- Axle of the small roller that lands on a prop and stops a breaker's cam shaft once its closing spring is charged.
- Datum: the ratchet wheel's face beside the roller. The wheel is 7.7 mm thick, with an 8 mm hole for this part.
- On the roller's other side a steel cheek, 3 mm thick, also has an 8 mm hole. Its inner face is 8 mm from the datum. Wheel and cheek are clamped on the same shaft and turn together.
- Roller: hardened steel, bore 10 mm, 7.6 mm wide, without a bush. It must turn freely.
- Room: a gear turns 13 mm from the datum, beyond the cheek. An arm swings 8.1 mm from it, beyond the wheel.
- Load: about 280 N at rest. Each landing is a blow estimated at 3 kN, still to be tested; 10,000 landings.
- 800 a year.

A pin held at both ends bends far less than one that stands out from the wheel alone, so I use wheel and cheek together.

The middle is 9.95 mm thick, a running fit in the roller. The ends are stepped down to 7.98 mm for the two holes. The shoulders lie 7.9 mm apart in a gap of 8 mm, so wheel and cheek shut the pin in. It needs no clip, for which the wheel's side leaves only 0.4 mm. The pin is 18.6 mm long, so its ends come level with the two outer faces to about 0.1 mm.

The weakest section is the step at the wheel, which takes about 1,240 N of the blow. A relief for grinding leaves it 7.78 mm thick. With half the wheel's thickness as lever, 1,240 x 3.85 / 46 mm³ = 104 MPa.

The hard roller runs straight on the pin and would dent soft steel. So the pin is of 42CrMo4, turned, hardened to 48 HRC and then ground on all three diameters. Blackening holds some oil and leaves the fits alone.

The ends can't be ground right up to a plain shoulder. The grinding wheel leaves a radius of about 0.2 mm in such a corner, which would catch on the edges of the holes and take up the 0.1 mm of play. So each end has a relief at its shoulder, 0.6 mm wide and 0.1 mm deep, where the grinding wheel runs out.

CAD program (CadQuery, mm):

```python
"""Stop pin. Carries the stop roller in double shear; its shoulders shut it in between cheek and ratchet.

The datum, the ratchet's face beside the roller, is at z = 32; the ratchet lies above it, roller and cheek below.
"""

import cadquery as cq

PLAY = 0.05  # running fit, off the shaft
LOCATE = 0.02  # close fit of a locating spigot, off the spigot
EDGE = 0.3  # chamfer at each end of the pin
RELIEF_W = 0.6  # at each shoulder, where the grinding wheel runs out
RELIEF_DEPTH = 0.1
PAWL_T = 7.6
END_PLAY = 0.1
CHEEK_D = 21
RATCHET_D = 32
STOP_PIN_D = 10
STOP_PIN_END = 8
CHEEK_T = 3

shoulder = CHEEK_D + CHEEK_T + END_PLAY

collar = (
    cq.Workplane("XY")
    .workplane(offset=shoulder)
    .circle((STOP_PIN_D - PLAY) / 2)
    .extrude(RATCHET_D - shoulder)
)

# One ring cuts both reliefs; the collar then fills the length between them
reliefs = (
    cq.Workplane("XY")
    .workplane(offset=shoulder - RELIEF_W)
    .circle(STOP_PIN_D / 2)
    .circle((STOP_PIN_END - LOCATE) / 2 - RELIEF_DEPTH)
    .extrude(RATCHET_D - shoulder + 2 * RELIEF_W)
)

pin = (
    cq.Workplane("XY")
    .workplane(offset=CHEEK_D)
    .circle((STOP_PIN_END - LOCATE) / 2)
    .extrude(RATCHET_D + PAWL_T - CHEEK_D)
    .faces("<Z or >Z")
    .edges()
    .chamfer(EDGE)
    .cut(reliefs)
    .union(collar)
)

result = pin
```
